Users undo this nut by hand to change the hot end of a robot soldering iron. It clamps the cartridge's flange against a steel bush. Heights are measured from the flange's tip-side face, towards the handle.
- Flange: 15.8 mm across, 2 mm thick, with three 2.1 mm holes at 6 mm radius.
- Bush: M18 × 1 male thread from 2 to 7; a fixed 20 mm shoulder at 9, which the nut must not touch.
- The tip, 9.6 mm across, has to pass through the nut.
- Clamping force about 400 N, hand-tight. It must not work loose on a moving arm.
- The tip's upward push goes into the bush, not into this piece.
- About 3 W of heat comes up the stem, up to 11 W while the heater runs at full power.
- Quantity: 500 a year.

Fingers turn this nut close to a hot stem, so it is glass-filled PPS, which conducts little heat and keeps its strength when warm. It is turned and bored from rod.

The floor has a 10 mm hole, 0.2 mm clear of the tip all round. What bears on the flange, less its holes, is about 102 mm², so 400 N gives 3.9 MPa. The floor is 4.5 mm thick, enough to tap an M2.5 hole at 7.2 mm radius. A lock screw there presses on the flange and jams the main thread.

The nut's rim ends at 8.7, 0.3 mm before the shoulder, so all the force goes into the flange. An outside of 21.5 mm leaves 1.75 mm of wall over the thread, and the lower edge is rounded to 1.5 mm.

On a smooth outside, fingers couldn't reach the 400 N. With friction of 0.2 in the thread and on the flange, 400 N takes about 1.4 N m; a pinch of 100 N slips on smooth plastic (friction 0.5) at about 1.1 N m, which would clamp with only some 300 N. So 18 grooves are milled along the outside, 1.5 mm wide and 0.5 mm deep, which leave 1.25 mm of wall over the thread. The 1.4 N m takes about 65 N at thumb and finger each, 15 N more than smooth plastic holds; some three grooves lie under each, so an edge has to take about 5 N.

The model, in CadQuery:

```python
"""Nose nut. Here z counts from the iron's tip, so the flange's tip-side face lies at z = 78.5."""

import cadquery as cq

LEAD = 0.3
NUT_D, NUT_SPAN, NUT_R = 21.5, (74, 87.2), 1.5
NUT_FLOOR, NUT_HOLE = 78.5, 10  # the nut goes on over the tip
NUT_THREAD = 18
FINE_PITCH = 1
LOCK_SCREW_R = 7.2
GRIPS, GRIP_W, GRIP_DEEP = 18, 1.5, 0.5  # grooves for the fingers

z0, z1 = NUT_SPAN
bottom = cq.Workplane("XY", origin=(0, 0, z0))
top = cq.Workplane("XY", origin=(0, 0, z1))

result = (
    cq.Workplane("XY", origin=(0, 0, z0))
    .circle(NUT_D / 2)
    .extrude(z1 - z0)
    .faces("<Z")
    .edges()
    .fillet(NUT_R)
    .copyWorkplane(bottom)
    .polarArray(NUT_D / 2, 0, 360, GRIPS)
    .rect(2 * GRIP_DEEP, GRIP_W)
    .cutBlind(z1 - z0)
    .copyWorkplane(top)
    .circle(NUT_THREAD / 2)
    .cutBlind(-(z1 - NUT_FLOOR - 1.5 * FINE_PITCH))
    .copyWorkplane(top)
    .circle((NUT_THREAD - FINE_PITCH) / 2)
    .cutBlind(-(z1 - NUT_FLOOR))
    .copyWorkplane(bottom)
    .circle(NUT_HOLE / 2)
    .cutBlind(z1 - z0)
    .faces("<Z")
    .edges(cq.selectors.RadiusNthSelector(0))
    .chamfer(LEAD)
    .copyWorkplane(bottom)
    .moveTo(LOCK_SCREW_R, 0)
    .circle(2.5 / 2)
    .cutBlind(NUT_FLOOR - z0)
)
```
